A sliding conductor enters a vacuum bottle through a guide and a bellows. Heights run outwards from its inner end face, with the contacts closed.

- Inner end: carries a contact with a socket 12 mm wide, 1.6 mm deep.
- At 26.6 mm: seat for a cup with a 23.6 mm hole, brazed vacuum-tight.
- Guide: from 46.5 to 79.5 mm, fitted last, over the outer end. Bore 21.08 mm; three keys 3.95 mm wide at 90, 210 and 330°, tips 9.2 mm from the axis. Its lower end is 23.9 mm across.
- Travel: 9 mm outwards, then stopped by the guide; 3 mm inwards as contacts wear, visible at the guide's top.
- Outer end at 99 mm: M10 × 1.5 rod reaching 12 mm in; lead clamp, 18 mm bore, 14 mm wide.
- Loads: 880 N push, 2000 N pull, 250 N at the stop, 30 N·m; 630 A.
- Mass: at most 0.32 kg.
- Brazed at about 800 °C. 30,000 a year.

Pure copper would leave the furnace too soft for the short thread and the keyed torque, so this is chromium-zirconium copper.

Diameters step down outwards from the collar, so the guide can go on last:

- A 27 mm collar seats the cup.
- A 23.5 mm shoulder ends at 37.5 mm and meets the guide after 9 mm.
- The journal is 21 mm, with three keyways 4 mm wide. Their floors lie 9.1 mm from the axis and run out as flats, which let the keys in.
- The outer end is 18 mm for the clamp, tapped 13 mm deep.

A groove, 1.6 mm wide, has its upper edge 3 mm above the guide; when it sinks level, the contacts are spent. The groove is the tightest spot for current: 630 / 185 = 3.4 A/mm².

The inner shaft is 20 mm, and the whole weighs about 0.28 kg. It is headed from rod, turned and tapped. The keyways are milled, with flanks held to 0.015 mm because their play twists the bellows.

The model, in OpenSCAD:

```openscad
// Moving stem. From the contact upward: peg, collar for the cup, stop shoulder, journal with three keyways, wear groove,
// and the tapped end: the lead's clamp grips its outside, and the drive rod screws in.

$fn = 96;
eps = 0.01;

BODY_H = 109;
LEDGE_AT = 41;
CAP_H = 8.5;
CAP_T = 0.91;
DOME_H = 1.5;
SEAL_T = 0.61;
BRAZE_GAP = 0.1;  // on the diameter
THREAD = 10;
THREAD_PITCH = 1.5;
MOUTH = 0.5;
RUN_OUT = 2.5;
MOVING_THREAD_L = 13;
STEM_D = 20;
PEG_D = 12;
PEG_H = 1.5;
EDGE = 0.5;
LEAD = 0.3;
TERMINAL_OUT = 1;
END_D = 18;
END_OUT = 19.5;
WEAR = 3;  // the groove's upper edge meets the guide when the contacts are spent
NECK_D = 16.2;
NECK_W = 1.6;
SHANK_D = 19.5;
FLAT_AT = 9.1;  // the keyways' floors run out as flats
KEY_ANGLES = [90, 210, 330];
JOURNAL_D = 21;
KEYWAY_W = 4;
COLLAR_D = 27;
COLLAR_H = 2;
STOP_D = 23.5;
GAP = 6;  // rated gap, +/- 1; the guide's stop leaves room for that and 2 of overshoot
TRAVEL = 9;
CONTACT_H = 5;
BELLOWS_L = 48;
CUP_T = 0.46;
SHIELD_T = 0.61;
GUIDE_H = 5;
SLEEVE_L = 28;
BODY_Z = TERMINAL_OUT + CAP_H + SEAL_T;
TOP_Z = BODY_Z + BODY_H + SEAL_T + CAP_H;
LEDGE_Z = BODY_Z + LEDGE_AT;
TOUCH_Z = LEDGE_Z + SHIELD_T - GAP / 2;
BELLOWS_Z = TOP_Z + DOME_H - CAP_T - BELLOWS_L;
STEM_Z = TOUCH_Z + CONTACT_H;
END_Z = TOP_Z + GUIDE_H + END_OUT;
MOVING_L = END_Z - STEM_Z;
SEAT_AT = BELLOWS_Z - CUP_T - STEM_Z;
STOP_AT = TOP_Z - SLEEVE_L - TRAVEL - STEM_Z;
GUIDE_AT = MOVING_L - END_OUT;
NECK_AT = GUIDE_AT + WEAR - NECK_W;
KEYWAY_END = STOP_AT - EDGE;

// The M10 terminal hole, from z = 0 upward.
module tapped_hole(depth) {
    r = THREAD / 2;
    core = (THREAD - THREAD_PITCH) / 2;
    rotate_extrude()
        polygon([
            [0, -eps], [r + MOUTH + eps, -eps], [r, MOUTH], [r, depth], [core, depth], [core, depth + RUN_OUT],
            [0, depth + RUN_OUT + core / tan(59)]
        ]);
}

PEG = [
    [(PEG_D - BRAZE_GAP) / 2 - LEAD, -PEG_H],
    [(PEG_D - BRAZE_GAP) / 2, LEAD - PEG_H],
    [(PEG_D - BRAZE_GAP) / 2, 0],
    [STEM_D / 2 - EDGE, 0],
    [STEM_D / 2, EDGE]
];
INNER_END = concat(PEG, [
    [STEM_D / 2, SEAT_AT - COLLAR_H - (COLLAR_D - STEM_D) / 2],
    [COLLAR_D / 2, SEAT_AT - COLLAR_H],
    [COLLAR_D / 2, SEAT_AT]
]);
OUTER_END = [
    [STOP_D / 2, SEAT_AT],
    [STOP_D / 2, STOP_AT - LEAD],
    [STOP_D / 2 - LEAD, STOP_AT],
    [JOURNAL_D / 2, STOP_AT],
    [JOURNAL_D / 2, GUIDE_AT - (JOURNAL_D - SHANK_D) / 2],
    [SHANK_D / 2, GUIDE_AT],
    [SHANK_D / 2, NECK_AT - EDGE],
    [SHANK_D / 2 - EDGE, NECK_AT],
    [NECK_D / 2, NECK_AT],
    [NECK_D / 2, NECK_AT + NECK_W],
    [END_D / 2, NECK_AT + NECK_W],
    [END_D / 2, MOVING_L - EDGE],
    [END_D / 2 - EDGE, MOVING_L]
];

// One keyway with its flat, facing +x.
module keyway() {
    translate([FLAT_AT, 0, 0])
        rotate([90, 0, 90])
            linear_extrude(STOP_D) {
                hull()
                    for (z = [KEYWAY_END, GUIDE_AT])
                        translate([0, z]) circle(d = KEYWAY_W);
                translate([-SHANK_D / 2, GUIDE_AT]) square([SHANK_D, WEAR]);
            }
}

difference() {
    rotate_extrude()
        polygon(concat([[0, -PEG_H]], INNER_END, OUTER_END, [[0, MOVING_L]]));
    for (angle = KEY_ANGLES)
        rotate([0, 0, angle]) keyway();
    translate([0, 0, MOVING_L])
        rotate([180, 0, 0])
            tapped_hole(MOVING_THREAD_L);
}
```
